Behind a model aircraft's pod, an electric motor turns a pusher propeller. This part encloses the motor and guides its cooling air out aft. Lengths count aft along the shaft from the front of the motor's plate.

- Plate: eight-sided, 90 mm across flats, 3 thick. Four M3 threads lie on a 40 mm radius, at 67.5° and every 90° on.
- Motor: 63 across, from 3 to 67; its outside turns.
- Shaft adapter: 26 across, passing out aft.
- Propeller hub: begins at 120.
- Air comes through and round the plate; the outlet needs at least 900 mm².
- It must come off with a driver from behind, once the propeller is removed.
- Load: its own weight, air and vibration at about 53 Hz.
- Outdoors in dry weather; 40 a year.

Nothing here carries thrust, so a light shell will do. PA12, sintered without tools, lets lugs and vents grow with it.

The barrel is 109 mm outside with a 1 mm wall, which leaves 22 mm round the turning motor. A bead at each end, 116 and 112 mm across, thickens the rims. The front edge passes the plate's corners with a little over 1 mm to spare.

Four lugs, 2 mm thick, lie on the plate's rear face at the threads. Their screws are deep inside, so the end wall has four 6.6 mm holes in line with them, which pass a driver and an M3 head.

The shell closes at 99, 21 mm ahead of the hub. Eight 13 mm vents give 8 x 133 = 1,060 mm² of outlet. The central opening is 30 mm, so the adapter turns with 2 mm all round.

CAD program (OpenSCAD, mm):

```openscad
// Cowl. Its lugs are screwed to the motor plate. Its end has eight vents and four holes for the driver

$fn = 192;

M3_CLEAR = 3.4;
MOUNT_BOLT_R = 40;
MOUNT_LOBE_R = 4.5;
PLATE_T = 3;
COWL_LUG_T = 2;
COWL_BOLT_ANGLE = 67.5;
COWL = [[51, 0], [56, 11], [58, 11], [58, 19], [54.5, 19], [54.5, 75], [56, 75], [56, 83], [50, 85], [47, 91], [40, 99], [15, 99]];

inside = [[15, 98], [39.5, 98], [46, 90.5], [49.2, 84.2], [53.5, 82], [53.5, 11], [50, 0]];

// A profile of (radius, height) revolved about Z.
module turned(profile) {
    rotate_extrude()
        polygon(profile);
}

// Children at n places around Z, at radius r.
module polar(r, n, start = 0) {
    for (k = [0 : n - 1])
        rotate(start + k * 360 / n)
            translate([r, 0])
                children();
}

module lugs() {
    difference() {
        intersection() {
            polar(MOUNT_BOLT_R + 6, 4, COWL_BOLT_ANGLE)
                hull()
                    for (x = [-6, 6])
                        translate([x, 0])
                            circle(MOUNT_LOBE_R);
            circle(51.6);
        }
        polar(MOUNT_BOLT_R, 4, COWL_BOLT_ANGLE)
            circle(M3_CLEAR / 2);
    }
}

difference() {
    union() {
        turned(concat(COWL, inside));
        translate([0, 0, PLATE_T])
            linear_extrude(COWL_LUG_T)
                lugs();
    }
    translate([0, 0, COWL[8][1]])
        linear_extrude(20) {
            polar(26, 8)
                circle(6.5);
            polar(MOUNT_BOLT_R, 4, COWL_BOLT_ANGLE)
                circle(3.3);
        }
}
```
